- Squeezes a reducer's slotted input sleeve onto a servo's plain 19 mm shaft, so that the shaft drives without a key.
- Sleeve: 25 mm outside, 17 mm long from a shoulder, with four open slits 3.2 mm wide.
- The collar's own gap must stay over a slit of the sleeve.
- It spins inside a 70 mm bore at up to 3,000 rpm.
- A hex key reaches it only from the side, through a hole whose axis passes 18 mm beside the shaft's axis and 8 mm from the sleeve's shoulder.
- Torque: 9.5 N m at peak, reversing with every move.
- Dry, enclosed.
- 360 a year.

The collar must close evenly on the sleeve, hold well over 9.5 N m and be tightened blind. It is turned from C45 bar, 52 mm across and 16 mm wide, which covers all but the last 1 mm of the sleeve. The bore is 25.02 mm, so it slides on by hand.

One 2 mm slit and one M6 screw close it. At about 10 kN of screw force and a friction of 0.15, the shaft holds roughly 0.15 × 10,000 × 0.019 = 28 N m, less what bending the sleeve takes.

The screw sits 18 mm from the axis at mid-width, in line with the key's hole once the collar touches the shoulder. Its counterbored seat keeps the head within the 70 mm bore.

Opposite the slit, a radial hole of 2.98 mm holds a pressed 3 mm pin. The pin stands in one of the sleeve's slits and so keeps the collar's slit over the opposite one.

The model, in build123d:

```python
"""Clamp collar."""

from build123d import *

DOWEL_PRESS = 0.02
SLEEVE_D = 25
COLLAR_D = 52
COLLAR_W = 16
COLLAR_SLIT = 2
COLLAR_SCREW_X = 18
COLLAR_SEAT = 12
COLLAR_BORE = SLEEVE_D + 0.02
COLLAR_PIN = 3
HEAD_SEAT = {5: (9.5, 5.5), 6: (11, 6.5), 8: (14.5, 8.5)}  # counterbores for cap screws
CLEAR = {3: 3.4, 4: 4.5, 5: 5.5, 6: 6.6, 8: 9}
LEAD_IN = 0.5
UP, DOWN = (Align.CENTER, Align.CENTER, Align.MIN), (Align.CENTER, Align.CENTER, Align.MAX)


def facing(origin, outward):
    return Location(Plane(origin, z_dir=outward))


def bore(d, depth):
    Cylinder(d / 2, depth, align=DOWN, mode=Mode.SUBTRACT)


COLLAR_PIN_PLACE = facing((-COLLAR_D / 2, 0, COLLAR_W / 2), (-1, 0, 0))

with BuildPart() as collar:
    Cylinder(COLLAR_D / 2, COLLAR_W, align=UP)
    Hole(COLLAR_BORE / 2)
    chamfer(collar.edges().filter_by(GeomType.CIRCLE), LEAD_IN)
    Box(COLLAR_D, COLLAR_SLIT, COLLAR_W, align=(Align.MIN, Align.CENTER, Align.MIN), mode=Mode.SUBTRACT)
    with Locations(facing((COLLAR_SCREW_X, -COLLAR_D / 2, COLLAR_W / 2), (0, -1, 0))):
        bore(HEAD_SEAT[6][0], COLLAR_D / 2 - COLLAR_SEAT)
        bore(CLEAR[6], COLLAR_D / 2)
        bore(6, COLLAR_D)
    with Locations(COLLAR_PIN_PLACE):
        bore(COLLAR_PIN - DOWEL_PRESS, COLLAR_D / 2)

result = collar.part
```
